Two cables, 12 and 8.8 mm thick, enter a motor's terminal box side by side, 16.5 mm apart, through a rubber seal. This part holds the seal on a flat face 53 mm wide and 24 mm high, with M3 threads 22.5 mm to each side of its middle. The seal's bead is 2.3 mm thick and must be squeezed by 20 to 25 %, however hard a fitter tightens the screws; the rubber leaves room 6.8 mm wide round the screws, and 4.6 × 2.2 mm at four places along the long edges, 18 mm to each side of the middle and 11 mm above and below it. The cables already carry plugs when they are fitted, the larger 26 × 7 mm, and these have to pass. Pull on the cables is taken elsewhere. The site is dusty and the box must meet IP65. 5,000 motors a year need one each.

Squeeze must not depend on the fitter, so the plate has to land hard on the face. Round each screw hole stands a 6.4 mm stop, 1.8 mm high, and four lugs of the same height near the long edges keep the plate from tilting about the line of its two screws. The bead goes from 2.3 to 1.8 mm, which is 22 %. Against bowing between the screws the plate has its own stiffness: the bead, 2 mm wide and 88 mm round, pushes back with some 260 N at 1.5 MPa, and clamped flat on its stops the plate gives about 0.02 mm, which costs 1 % of squeeze in the middle.

Those small raised features make it a die casting rather than a flat blank. In A380 it comes out with window, stops and holes finished, and needs only tumbling and paint.

The plate covers the 53 × 24 mm face and is 3.5 mm thick. Its window is two 12.5 mm rounds joined by a 9.5 mm high waist. As one opening, 29 mm long, it lets the 26 × 7 mm plug through, yet still backs the rubber close round the larger cable. Sides and window have 3° of draft.

The part in CadQuery (millimetres):

```python
"""Entry plate. Its screws draw it down on two stops and four lugs, which set the squeeze of the seal.

z = 0 is the side that presses the seal; the flat face that the stops land on is at z = -1.8, and x runs along its width from its middle.
"""

import cadquery as cq

SHORT_DRAFT = 3
MOUTH_W = 53
MOUTH_H = 24
MOUTH_R = 3.5
ENTRY_T, ENTRY_GAP, ENTRY_SCREWS, WINDOW_D, WINDOW_SPAN, WINDOW_WAIST = 3.5, 1.8, 45, 12.5, 16.5, 9.5
ENTRY_LUG_SPAN, ENTRY_LUG_L, ENTRY_LUG_W = 36, 4, 1.6
ENTRY_STOP_D = 6.4
SMALL_THREAD = 3
CLEARANCE = {3: 3.4, 5: 5.5}


def four(x, y):
    return [(x, y), (-x, y), (-x, -y), (x, -y)]


def rounded(length, width, radius):
    return cq.Sketch().rect(length, width).vertices().fillet(radius)


ENTRY_HOLES = [(side * ENTRY_SCREWS / 2, 0) for side in (-1, 1)]
ENTRY_LUGS = four(ENTRY_LUG_SPAN / 2, (MOUTH_H - ENTRY_LUG_W) / 2 - 0.2)

bore, stop = CLEARANCE[SMALL_THREAD] / 2, ENTRY_STOP_D / 2

window = (
    cq.Sketch()
    .push([(-WINDOW_SPAN / 2, 0), (WINDOW_SPAN / 2, 0)])
    .circle(WINDOW_D / 2)
    .reset()
    .rect(WINDOW_SPAN, WINDOW_WAIST)
    .clean()
    .vertices()
    .fillet(3)
)

plate = (
    cq.Workplane("XY")
    .placeSketch(rounded(MOUTH_W, MOUTH_H, MOUTH_R))
    .extrude(ENTRY_T, taper=SHORT_DRAFT)
    .faces(">Z")
    .edges()
    .fillet(0.8)
    .cut(cq.Workplane("XY").placeSketch(window).extrude(ENTRY_T, taper=-SHORT_DRAFT))
)

stops = cq.Workplane("XY").pushPoints(ENTRY_HOLES).circle(stop).extrude(-ENTRY_GAP, taper=SHORT_DRAFT)
lugs = (
    cq.Workplane("XY")
    .pushPoints(ENTRY_LUGS)
    .placeSketch(rounded(ENTRY_LUG_L, ENTRY_LUG_W, 0.5))
    .extrude(-ENTRY_GAP, taper=SHORT_DRAFT)
)
holes = cq.Workplane("XY").pushPoints(ENTRY_HOLES).circle(bore)

result = (
    plate.union(stops)
    .union(lugs)
    .cut(holes.extrude(-ENTRY_GAP, taper=-SHORT_DRAFT))
    .cut(cq.Workplane("XY").pushPoints(ENTRY_HOLES).circle(bore).extrude(ENTRY_T, taper=-SHORT_DRAFT))
)
```
